This housing encloses a robot arm's base joint and carries the shoulder joint on its side. Heights are from the joint's output face; a ring 147 mm across, which the housing turns on, fills the first 16 mm.

- Gear: 142 mm outside, entering from below. Its 4 mm cover plate ends at 62.5 mm; twelve M5 screws on a 132 mm circle.
- Motor stator: 115 mm outside, bonded, from 70 to 95 mm. Windings reach 109.4 mm diameter and 101.5 mm height.
- Brake and boards: stand on a face at 109 mm, on M3 screws: four at 47 mm radius, and two for a heat bridge, 46.3 mm out and 18 mm apart. The brake's ring, 82.6 mm across, must bend freely between the four. Boards are 103 mm across.
- Shoulder joint: axis level at 97 mm, face 84.8 mm from the main axis. Spigot 118 mm, twelve M5 on a 132 mm circle, one 3 mm pin.
- Cap: meets a slanted rim, 112 mm high opposite the shoulder joint and 174.5 mm above it. Its three posts stand on the face at 109 mm, in M3 threads at 62 mm radius.
- Wires pass from the side opening to the boards.
- Torque up to 850 N m about either axis. IP54. 1,000 a year.

The housing needs accurate bores inside a closed shape with a side branch, so I cast it in A356 in a metal die, with a sand core for the wire passage and the boards' room. That room narrows by about 4 mm toward its rim, so a metal core would lock in it.

The bores step down from below: 142 mm for the gear, 115.05 for the stator, then 111.4 round the windings. One chucking cuts them all, which keeps gear and motor in line. Each step is also a stop: the gear's plate seats at 62.5 mm and the stator at 95 mm. The extra 0.05 mm at the stator is the bond line. Above the windings the bore closes to 83.8 mm: the face at 109 mm then holds the brake at its four screws, and clears its ring by 0.6 mm all round.

The side port is cored to 113 mm inside a 147 mm outside. That leaves a 17 mm ring, enough for the M5 threads and the pin. Its 118 mm pilot is 3.2 mm deep, for the spigot and an O-ring.

Round the boards the wall carries only the cap and the upper half of the port's ring, so it drops to 4.5 mm. It is no closed ring, since the port opens it on one side and the slanted rim on the other. The 850 N m comes in along the port's ring, at 65 mm mean radius, as at most 64 N per mm of its length; that pulls a 4.5 mm wall with 14 N/mm², or shears it with 7 if it comes as torsion. The wall also bends beside the port, which this sum leaves out, so a stress calculation of the whole casting at 850 N m must come before the die is cut. The slanted rim opens the side opposite the port, where hands and tools reach the boards.

CAD program (CadQuery, mm):

```python
"""Base joint housing."""

from math import ceil, cos, radians, sin
import cadquery as cq

SHOULDER_OFFSET = 181.8
BOND = 0.025  # line of retaining compound
LEAD = 0.5  # lead-in chamfer
PITCH = {3: 0.5, 5: 0.8}
SUNK = 0.3  # a head lies this far below its face
RING_SCREWS = 12
STAGGER = 180 / RING_SCREWS
PIN_D = 3
PIN_IN = 4
REAM_STOCK = 0.2
SQUEEZED = 0.8  # of an O-ring's cord
LUG_ANGLES = (45, 135, 225, 315)
POST_ANGLES = (60, 180, 300)
LEAF_ROOM = 0.6
SINK_X = -46.3
SINK_SCREW_Y = 9
SINK_SCREWS = [(SINK_X, side * SINK_SCREW_Y) for side in (1, -1)]
PILOT_H = 2
LINK_CORD = 1.5
DECK_STEP, DECK_THREAD = 1.5, 7
PORT_STEP = 2.5  # from the machined bore to the cored passage

ring_r, lug_r, window = 41.3, 47, 24
m = 5
nose_r, skin_r, knee, crown_r = 73.5, 76.5, 88, 70.5
top, port, low, high, wall = 186, 97, 112, 174.5, 4.5
ring_h, flange_r, bolt_r, spline_h = 16, 58, 66, 14
gear_r, race_h, plate_t, screw, gear_screw = 71, 28, 4, 20, 40
stator_r, stack_l, overhang, stator_rim = 57.5, 25, 6.5, 2.8
deck, post_r = 109, 62

face = ring_h + 0.5  # the housing's nose and the rigid ring's face
seat = face + spline_h + race_h + plate_t
stator_top = seat + 1 + overhang + stack_l
winding_r = stator_r - stator_rim + 1
winding_top = stator_top + overhang
# Tapped depth under ring and gear screws
thread = ceil(2 * max(screw - ring_h + m + SUNK, gear_screw - race_h - plate_t) + 3 * PITCH[m]) / 2
reach, blend, bore_r = SHOULDER_OFFSET - port, 3, flange_r + 1


def polar(r, angle):
    return r * cos(radians(angle)), r * sin(radians(angle))


def circle(r, count, start=0):
    return [polar(r, start + 360 * k / count) for k in range(count)]


def turned(points):
    """A half section revolved about the joint's axis."""
    return cq.Workplane("XZ").polyline(points).close().revolve(360, (0, 0), (0, 1))


def drilled(m, depth):
    """Depth of the core hole under a blind thread."""
    return depth + 1.5 * PITCH[m]


def plain_holes(body, plane, points, d, depth):
    return body.cut(cq.Workplane(plane).pushPoints(points).circle(d / 2).extrude(-depth))


def tapped_holes(body, plane, points, m, depth):
    body = plain_holes(body, plane, points, m, depth)
    return plain_holes(body, plane, points, m - PITCH[m], drilled(m, depth))


def reamed_holes(body, plane, points, d, depth):
    body = plain_holes(body, plane, points, d, depth)
    return plain_holes(body, plane, points, d - REAM_STOCK, depth + 1)


def skin(z):
    """Radius of a joint's outside above its widest line."""
    return skin_r + (crown_r - skin_r) * (z - knee) / (top - knee)


def slant():
    """The housing's slanted rim."""
    a, b = cq.Vector(-skin(low), 0, low), cq.Vector(skin(high), 0, high)
    return cq.Plane(origin=(a + b) * 0.5, xDir=b - a, normal=(b - a).cross(cq.Vector(0, 1, 0)))


def housing_skin():
    body = (
        cq.Workplane("XZ")
        .moveTo(skin(top), top)
        .lineTo(skin_r, knee)
        .tangentArcPoint((nose_r, face), relative=False)
        .lineTo(0, face)
        .lineTo(0, top)
        .close()
        .revolve(360, (0, 0), (0, 1))
    )
    branch = cq.Workplane("YZ").center(0, port).circle(nose_r).extrude(reach)
    return body.union(branch).edges("%BSPLINE").fillet(blend)


def housing_bores():
    """Radius and upper end of the gear seat, the stator seat and the room round the windings."""
    return [
        (gear_r, seat),
        (stator_r + BOND, stator_top),
        (winding_r, winding_top + 1),
        (ring_r + LEAF_ROOM, deck + 3),
    ]


def bore_section():
    points, z = [(0, face - 1)], face - 1
    for r, end in housing_bores():
        points += [(r, z), (r, end)]
        z = end
    return [*points, (0, z)]


def deck_radius():
    return post_r + 3.4


def board_room():
    floor = deck + DECK_STEP
    return [(0, floor), (skin(floor) - wall, floor), (skin(top) - wall, top), (0, top)]


def port_passage():
    """The cored way from the port, round the motor's sleeve, to the boards."""
    ledge = seat + thread + 4
    channel = (  # for the wires
        cq.Workplane("XY", origin=(gear_r, 0, ledge))
        .rect(2 * gear_r - 20, 2 * window)
        .extrude(deck)
    )
    sleeve = (
        cq.Workplane("XY")
        .circle(gear_r + 3)
        .extrude(deck + DECK_STEP)
        .cut(channel)
        .union(cq.Workplane("XY").circle(stator_r + 4).extrude(stator_top - 1))
    )
    return (
        cq.Workplane("YZ", origin=(5, 0, port))
        .circle(bore_r - PORT_STEP)
        .extrude(reach)
        .cut(sleeve)
    )


def port_bore():
    """The bore that is machined from the port."""
    depth = PILOT_H + SQUEEZED * LINK_CORD
    return (
        cq.Workplane("XZ", origin=(reach, 0, port))
        .polyline([(0, 0), (0, bore_r + LEAD), (-LEAD, bore_r), (-depth, bore_r), (-depth, 0)])
        .close()
        .revolve(360, (0, 0), (1, 0))
    )


def deck_holes():
    return [*[polar(lug_r, a) for a in LUG_ANGLES], *[polar(post_r, a) for a in POST_ANGLES], *SINK_SCREWS]


housing = housing_skin().cut(cq.Workplane(slant()).rect(400, 400).extrude(200))
housing = housing.cut(turned(board_room()))
housing = housing.cut(cq.Workplane("XY", origin=(0, 0, deck)).circle(deck_radius()).extrude(2 * DECK_STEP))
housing = housing.cut(port_passage())
housing = housing.cut(turned(bore_section()))
for r, z in ((gear_r, face), (stator_r + BOND, seat)):
    housing = housing.cut(turned([(r - 1, z), (r + LEAD, z), (r - 1, z + LEAD + 1)]))

seat_plane = cq.Plane(origin=(0, 0, seat), xDir=(1, 0, 0), normal=(0, 0, -1))
deck_plane = cq.Plane(origin=(0, 0, deck), xDir=(1, 0, 0), normal=(0, 0, 1))
housing = tapped_holes(housing, seat_plane, circle(bolt_r, RING_SCREWS), m, thread)
housing = tapped_holes(housing, deck_plane, deck_holes(), 3, DECK_THREAD)

# On the port's face, z outward, x toward the cap
port_frame = cq.Plane(origin=(reach, 0, port), xDir=(0, 0, 1), normal=(1, 0, 0))
housing = housing.cut(port_bore())
housing = tapped_holes(housing, port_frame, circle(bolt_r, RING_SCREWS, STAGGER), m, thread)
housing = reamed_holes(housing, port_frame, [(bolt_r, 0)], PIN_D, PIN_IN)

result = housing
```
